This is the underside of a survey drone's right rear wing panel, 1358 mm long, chord 485 mm at the root and 272 mm at the tip, swept back 66 mm and flat from 20% of the chord aft. From the root's leading edge, x outward and y aft, a 16 mm strut tube enters at (557, 252), leaning 57° from the surface's normal, and four 6 mm screw sleeves enter along the same slant at x = 536 and 578, y = 208 and 304, standing 0.9 mm above the strut's plate. An elevon hinges from (460, 353) to (1208, 295) with a nose radius of 5 mm or less, a servo needs a flush 64 mm square hatch centred 39 mm outboard and 58 mm ahead of the hinge's middle, the tip cap starts at x = 1350, and ribs, stringers and the upper skin are glued on; 60 a year fly outdoors.

A shallow tray with several openings suits vacuum-formed polycarbonate: one plug gives the shape, and the router cuts every opening in one set-up. The wall is 0.8 mm.

The slanted tube cuts the surface in an oval about 30 mm long, so its slot is 38.4 × 19 mm, long along the chord. The four sleeve holes are 9 mm. While a sleeve rises its last 0.9 mm along the slant it moves 1.4 mm sideways, and the hole gives it 1.5 mm.

The servo's opening is 64.8 mm square, which leaves 0.4 mm round the hatch. The elevon's notch starts 6.5 mm ahead of the hinge and so clears the nose by at least 2 mm.

The skin stops 0.2 mm short of the tip cap and 0.08 mm below the chord plane, where the upper skin is glued on. It is painted light grey.

CAD program (build123d, mm):

```python
"""Right rear lower skin. It is drawn as the left one, x outward, and mirrored at the end: the finished skin runs outward along -x."""

import math
from collections import namedtuple
from functools import cache
from build123d import *

SEAM = 0.16
WING_WALL = 0.8
FOIL = [(0, 3.5, 3.5), (0.3, 4.4, 2.7), (1.25, 5.45, 1.93), (2.5, 6.5, 1.47), (5, 7.9, 0.93), (10, 9.6, 0.36), (15, 10.68, 0.09), (20, 11.36, 0),
        (30, 11.7, 0), (40, 11.4, 0), (50, 10.52, 0), (60, 9.15, 0), (70, 7.3, 0), (76, 5.95, 0)]
FOIL_THICKENING = 1.1
SOLE_FROM = 20  # the bottom is flat from this station aft
UPPER, LOWER = 1, -1
Wing = namedtuple("Wing", "place length root_chord tip_chord sweep spar_d spar_bore spar_y spar_z spar_drop spar_end surface rib phase_plug plug pin strut_y plate motor foot "
                          "cable_way nose_web nose_hole stringers")
Stringer = namedtuple("Stringer", "side station start length")  # per cent of the chord; from the root


def stringers(side, stations, *runs):
    return tuple(Stringer(side, station, *run) for station in stations for run in runs)


REAR_STRINGERS = (stringers(UPPER, (24, 36, 48, 60), (12, 1325)) + stringers(LOWER, (24,), (12, 1325)) + stringers(LOWER, (36, 48), (12.5, 515), (586.5, 750))
                  + stringers(LOWER, (60,), (12.5, 515), (586.5, 240), (908, 375)) + stringers(UPPER, (72, 85), (11, 450)) + stringers(LOWER, (72, 85), (11, 450)))
REAR_ROOT, REAR_SETTING, DIHEDRAL = (143, 1462, 389), 5, 2.5
REAR = Wing(place=Pos(*REAR_ROOT) * Rot(0, -DIHEDRAL, 0) * Rot(-REAR_SETTING, 0, 0), length=1358, root_chord=485, tip_chord=272, sweep=66,
            spar_d=29.8, spar_bore=27, spar_y=150, spar_z=20, spar_drop=0.42, spar_end=1235,
            surface=(460, 1208), rib=230, phase_plug=(228, 20), plug=(195, 21), pin=(320, 17), strut_y=252, plate=(200, 312), motor=(1928, 222), foot=44,
            cable_way=(184, 228, 3, 23), nose_web=12, nose_hole=20, stringers=REAR_STRINGERS)
TIP_CAP = 8
HINGE_SHARE = 0.8
HINGE_Z = 1
ROTOR_X = 700
CUT_OUT_Y = {UPPER: -3, LOWER: -6.5}  # the skins end this far ahead of the hinge
BAY_AT = (39, -58)
BAY_HATCH = 64
STRUT_TUBE_D = 16
STRUT_SCREW_X = 21
SLEEVE_WAY = 9


def facing(origin, z_dir):
    """A place whose z points along z_dir, with its x as near to +x as that allows."""
    z = Vector(z_dir).normalized()
    x = Vector(1, 0, 0) if abs(z.X) < 0.9 else Vector(0, 1, 0)
    return Location(Plane(Vector(origin), x_dir=x - z * x.dot(z), z_dir=z))


def corners(x, y):
    return [(-x, -y), (x, -y), (x, y), (-x, y)]


def rounded(points):
    """A closed wire through (x, y) or (x, y, corner radius)."""
    spots, runs = [Vector(*p[:2]) for p in points], []
    for k, p in enumerate(spots):
        r = points[k][2] if len(points[k]) > 2 else 0
        a, b = (spots[k - 1] - p).normalized(), (spots[(k + 1) % len(spots)] - p).normalized()
        half = math.radians(a.get_angle(b)) / 2
        runs.append([p + a * (r / math.tan(half)), p + (a + b).normalized() * (r / math.sin(half) - r), p + b * (r / math.tan(half))] if r else [p])
    edges = []
    for run, after in zip(runs, runs[1:] + runs[:1]):
        edges += [Edge.make_three_point_arc(*run)] if len(run) > 1 else []
        edges.append(Edge.make_line(run[-1], after[0]))
    return Wire(edges)


def rod(d, place, start, end):
    return Solid.make_cylinder(d / 2, end - start, Plane(place).offset(start))


@cache
def foil(side):
    """One side of the aerofoil of chord 1: (station, y, z, the normal's y and z), from the nose to the trailing edge."""
    rows = [r for r in FOIL if side == UPPER or r[0] <= SOLE_FROM]
    spots = [Vector(r[0], (r[1 if side == UPPER else 2] - FOIL[0][1] * (1 - r[0] / 100)) * FOIL_THICKENING) / 100 for r in rows] + [Vector(1, 0)]
    stations = [r[0] for r in rows]
    curve = Edge.make_spline(spots[:-1], parameters=[math.sqrt(s) for s in stations])
    along = [Vector(0, side), *(curve.tangent_at(p) for p in spots[1:-2]), *[(spots[-1] - spots[-2]).normalized()] * 2]
    return [(s, p.X, p.Y, -side * t.Y, side * t.X) for s, p, t in zip(stations + [100], spots, along)]


def chord_at(wing, x):
    return wing.root_chord + (wing.tip_chord - wing.root_chord) * x / wing.length


def foil_point(wing, x, row, out=0.0):
    """A point of the skin's inside at x, or out beyond it."""
    station, y, z, ny, nz = row
    return Vector(x, wing.sweep * x / wing.length + WING_WALL + y * (chord_at(wing, x) - WING_WALL) + ny * out * (station < 100), z * chord_at(wing, x) + nz * out)


def foil_edges(spots, side):
    """The curved part and the straight run to the trailing edge."""
    stations = [math.sqrt(r[0]) for r in foil(side)[:-1]][1 - len(spots):]
    return [Edge.make_spline(spots[:-1], parameters=stations), Edge.make_line(*spots[-2:])]


def half_wing_body(wing, side, start, end, out, skirt=2, land=0):
    """The upper or lower half, with a skirt past the chord plane and a land behind the trailing edge."""
    wires = []
    for x in (start, end):
        spots = [foil_point(wing, x, row, out) for row in foil(side)]
        tail = spots[-1] + Vector(0, land, 0)
        rim = [spots[-1], *[tail] * bool(land), Vector(x, tail.Y, -side * skirt), Vector(x, spots[0].Y, -side * skirt), spots[0]]
        wires.append(Wire([*foil_edges(spots, side), *(Edge.make_line(a, b) for a, b in zip(rim, rim[1:]))]))
    return Solid.make_loft(wires, ruled=True)


def skin_z(wing, side, x, y, out=0.0):
    """The height of the skin at x, y."""
    spots = [foil_point(wing, x, row, out) for row in foil(side)]
    a, b = next((pair for pair in zip(spots, spots[1:]) if y <= pair[1].Y), spots[-2:])
    return a.Z + (b.Z - a.Z) * (y - a.Y) / (b.Y - a.Y)


@cache
def hinge(wing):
    """The hinge line at the control surface's middle: x outward along it, y aft."""
    a, b = (Vector(x, wing.sweep * x / wing.length + HINGE_SHARE * chord_at(wing, x), HINGE_Z) for x in wing.surface)
    return Location(Plane((a + b) / 2, x_dir=b - a, z_dir=(0, 0, 1)))


def surface_half(wing):
    return (wing.surface[1] - wing.surface[0]) / 2


@cache
def sole(wing):
    """The flat underside where the strut meets it: z into the wing."""
    x = ROTOR_X - wing.place.position.X
    a, b, c = (Vector(u, v, skin_z(wing, LOWER, u, v, WING_WALL)) for u, v in ((x, wing.strut_y), (x + 20, wing.strut_y), (x, wing.strut_y + 20)))
    return facing(a, (b - a).cross(c - a))


def cut_out(wing, side):
    """The room for the control surface in one skin, in the panel's frame."""
    half, front = surface_half(wing), CUT_OUT_Y[side]
    return Pos(0, 0, -HINGE_Z) * hinge(wing) * Face(rounded([(-half, front, 1.6), (half, front, 1.6), (half, 150), (-half, 150)]))


def servo_opening(wing):
    """The hole for the servo's hatch in the lower skin, in the panel's frame."""
    half = BAY_HATCH / 2 + 0.4
    return Pos(0, 0, -HINGE_Z) * hinge(wing) * Pos(*BAY_AT) * Face(rounded([(*p, 5.4) for p in corners(half, half)]))


def strut_screws(wing):
    return [sole(wing) * Pos(x, y - wing.strut_y, 0) for x in (-STRUT_SCREW_X, STRUT_SCREW_X) for y in (wing.plate[0] + 8, wing.plate[1] - 8)]


def strut_slot(wing):
    with BuildSketch() as slot:
        with Locations(tuple(sole(wing).position)[:2]):
            SlotOverall(2.4 * STRUT_TUBE_D, STRUT_TUBE_D + 3, rotation=90)
    return slot.sketch


def wing_skin(wing, side):
    end = wing.length - TIP_CAP - 0.2
    with BuildPart() as skin:
        add(half_wing_body(wing, side, 0.3, end, WING_WALL))
        add(half_wing_body(wing, side, -1, end + 1, 0, 3, 5), mode=Mode.SUBTRACT)
        split(bisect_by=Plane.XY.offset(side * SEAM / 2), keep=Keep.TOP if side == UPPER else Keep.BOTTOM)
        extrude(cut_out(wing, side), amount=60, both=True, mode=Mode.SUBTRACT)
        if side == LOWER:
            extrude(strut_slot(wing), amount=-30, mode=Mode.SUBTRACT)
            extrude(servo_opening(wing), amount=30, both=True, mode=Mode.SUBTRACT)
            add([rod(SLEEVE_WAY, place * Rot(0, 0, 45), -3, 3) for place in strut_screws(wing)], mode=Mode.SUBTRACT)
    return skin.part


def make_left_rear_lower_skin():
    return wing_skin(REAR, LOWER)


part = make_left_rear_lower_skin()

with BuildPart() as other:
    add(part)
    mirror(about=Plane.YZ, mode=Mode.REPLACE)

result = other.part
```
